Oil that a saw's feed valve lets out runs back into the tank through the tank's side wall. If it fell onto the surface it would carry air into the oil, so this part leads it below.

Datum: the tube seat of the fitting inside the wall, with its axis level and pointing into the tank.
- The fitting takes 10 mm tube with a cutting ring; its nut covers the first 14 mm and must slide back.
- The oil's surface is 107 mm below the axis, the tank's floor 253 mm below.
- A suction strainer of 46 mm diameter stands upright, 24 mm in from the seat and 60 mm to one side.
- Flow up to 6 l/min, without pressure.
- It goes in through a hatch of 270 x 190 mm.
- Needed: 400 a year.

One bend is enough: a level leg of 64 mm, then a drop of 158 mm. The open end is then about 50 mm under the surface, so it stays covered when the level falls a little, and 95 mm above the floor, clear of settled dirt.

The fitting sets the outside at 10 mm. Hydraulic steel tube with a 1 mm wall leaves a bore of 8 mm, in which 6 l/min flows at 2 m/s. I bend it to a 30 mm radius, three diameters, which a plain tube bender makes without flattening. That leaves 34 mm straight at the fitting, room for the nut and for sliding it back.

The pipe runs straight in from the wall and passes the strainer with over 30 mm to spare. It is zinc plated, and small enough to turn inside the hatch.

The part in OpenSCAD (millimetres):

```openscad
// Dip pipe.

$fn = 96;
eps = 0.01;

BASE_X = [-648, 752];
DECK_Z = [513, 523];
SOCKET_Z = [503, 533];
THROTTLE_RETURN = [150, 318];
DIP_END = [-550, 160];
TUBE_SEAT = 14;

TANK_SOCKET = [BASE_X[0] + DECK_Z[1] - SOCKET_Z[0], THROTTLE_RETURN[0], THROTTLE_RETURN[1]];  // the inner face of the wall's socket, into which the fitting screws
DIP_START = TANK_SOCKET + [TUBE_SEAT, 0, 0];

d = 10;
wall = 1;
radius = 30;
run = DIP_END[0] - DIP_START[0];
drop = DIP_START[2] - DIP_END[1];

// A round bar along the pipe's centreline, longer by extra at both ends.
module bar(d, extra = 0) {
    translate([-extra, 0, 0])
        rotate([0, 90, 0])
            cylinder(d = d, h = run - radius + extra + eps);

    translate([run - radius, 0, -radius])
        rotate([90, 0, 0])
            rotate_extrude(angle = 90)
                translate([radius, 0])
                    circle(d = d);

    translate([run, 0, -drop - extra])
        cylinder(d = d, h = drop - radius + extra + eps);
}

difference() {
    bar(d);
    bar(d - 2 * wall, extra = 1);
}
```
